- Two of these close the flanks of a robot's forearm, left and right, over belts and pulleys: 3,000 a year.
- Datum: the wrist's cross axis; x points to the tool, z up.
- The flank is a flat milled rim, 4.5 mm wide. It starts at x = −218, is 98 mm high with 6 mm corners, tapers slightly from x = −50, and ends in a 45 mm radius round the datum. Right behind it, from x = −218 back, the roll flange stands 2 mm proud of the rim.
- M4 threads, 8 mm deep: (39, 0), (−1, ±40), (−62, ±44), (−165, ±44), (−211, ±38.5).
- Pulley screws turn up to 2.4 mm proud of the rim.
- The forearm enters machine doors, and folds down between the lower arm's cheeks, which stand 7.8 mm off the rim: stay within 7 mm of the rim, with nothing to catch.
- Hard knocks, and 200 N from a hand. Removed for belt changes.

Turning parts stand 2.4 mm proud, so a flat sheet won't do. The cover is a shallow tray, hollowed by 3.5 mm, which leaves 1.1 mm over the pulley screws. With a 3 mm skin it is 6.5 mm thick, and passes the lower arm's cheeks with 1.3 mm to spare.

Its shape and screws are mirrored about the middle line, so one casting fits both flanks and one die makes all 3,000. I choose A356, gravity die cast, heat treated and painted. The skin takes the hand's 200 N over its 89 mm span at about 33 MPa.

The edge wall matches the forearm's 4.5 mm rim, and a solid boss of 7 mm radius stands round each screw. There the outside is milled down to a seat 3.5 mm thick, in a notch open to the edge. A 2.2 mm button head then stays 0.8 mm below the surface, where a door can't catch it. The outer edge is bevelled for the same reason.

The rear edge starts at x = −217, 1 mm in front of the proud roll flange. Flush with the rim's end, at x = −218, it would lie within 0.1 mm of that flange, and a cast, painted edge can't hold that gap: some covers wouldn't go on.

CAD program (CadQuery, mm):

```python
"""Fork cover.

The origin lies 305 mm behind the wrist's cross axis, on the rim's face. x points to the tool, z out of the flank, and y up on the right flank, down on the left.
"""

from math import acos, atan2, cos, degrees, hypot, radians, sin
import cadquery as cq

WRIST_X = 305
NEAR, FAR = -1, 1
SIDES = (NEAR, FAR)
STOCK = 2  # the facing cut clears this and 1 mm more; this cover is cast with 1 mm to mill off
CLEAR = {2.5: 2.9, 3: 3.4, 4: 4.5, 5: 5.5, 6: 6.6}
FORK_X = 87
FORK_COVER_X = FORK_X + 1  # clear of the roll flange, which stands proud right behind the rim
FORK_HIGH = 49
FORK_END_R = 45
FORK_WALL = 4.5
FORK_COVER_T, FORK_COVER_SKIN, FORK_COVER_SEAT = 6.5, 3, 3.5

# the direction square to the tapering flank, between the 200 mm arc and the round end
FLANK_R, FLANK_X = 200, 255
RISE = FLANK_R - FORK_HIGH
TAPER = degrees(atan2(RISE, WRIST_X - FLANK_X) + acos((FLANK_R - FORK_END_R) / hypot(WRIST_X - FLANK_X, RISE)))

# x, y and the direction of the nearest edge
FORK_SCREWS = [(344, 0, 0), *[(x, s * y, s * a) for x, y, a in ((94, 38.5, 180), (140, 44, 90), (243, 44, 90), (304, 40, TAPER)) for s in SIDES]]
BAY_R = 4.4


def polar(radius, angle, centre=(0, 0)):
    return centre[0] + radius * cos(radians(angle)), centre[1] + radius * sin(radians(angle))


def fork_outline(z, inset=0):
    """The forearm from the side: parallel, then tapering a little into the round end."""
    rear = FORK_COVER_X + 6
    arcs = [
        ((rear, 6 - FORK_HIGH), 6, 180, 270),
        ((FLANK_X, RISE), FLANK_R, 270, 360 - TAPER),
        ((WRIST_X, 0), FORK_END_R, -TAPER, TAPER),
        ((FLANK_X, -RISE), FLANK_R, TAPER, 90),
        ((rear, FORK_HIGH - 6), 6, 90, 180),
    ]
    wire = cq.Workplane("XY", origin=(0, 0, z))
    for k, (centre, radius, enter, leave) in enumerate(arcs):
        start, middle, end = (polar(radius - inset, t, centre) for t in (enter, (enter + leave) / 2, leave))
        wire = wire.lineTo(*start) if k else wire.moveTo(*start)
        wire = wire.threePointArc(middle, end)
    return wire.close().val()


def stepped(levels):
    """The outline lofted through (height, inset) levels."""
    return cq.Workplane(obj=cq.Solid.makeLoft([fork_outline(z, inset) for z, inset in levels], True))


# A flat lid that stands on z = 0
depth = FORK_COVER_T - FORK_COVER_SKIN
room = stepped([(-1, FORK_WALL), (depth, FORK_WALL + 1)])
for x, y, _ in FORK_SCREWS:
    room = room.cut(cq.Workplane(obj=cq.Solid.makeCone(7, 8, depth + 1, cq.Vector(x, y, -1), cq.Vector(0, 0, 1))))

part = stepped([(-1, 0), (FORK_COVER_T - 2, 0.2), (FORK_COVER_T - 0.6, 0.8), (FORK_COVER_T, 2.2)]).cut(room)

# The open face, milled flat all over its outline
part = part.cut(
    cq.Workplane("XY")
    .center((FORK_COVER_X + WRIST_X + FORK_END_R) / 2, 0)
    .rect(WRIST_X + FORK_END_R - FORK_COVER_X + 8, 2 * FORK_HIGH + 8)
    .extrude(-(STOCK + 1))
)

# Screw holes
part = part.cut(
    cq.Workplane("XY")
    .pushPoints([(x, y) for x, y, _ in FORK_SCREWS])
    .circle(CLEAR[4] / 2)
    .extrude(FORK_COVER_SEAT + 0.5)
)

# A round-ended strip from each screw out through the nearest edge of the outline
for x, y, angle in FORK_SCREWS:
    part = part.cut(
        cq.Workplane("XY", origin=(0, 0, FORK_COVER_SEAT))
        .center(*polar(1.25 * BAY_R, angle, (x, y)))
        .slot2D(4.5 * BAY_R, 2 * BAY_R, angle)
        .extrude(FORK_COVER_T - FORK_COVER_SEAT)
    )

result = part
```
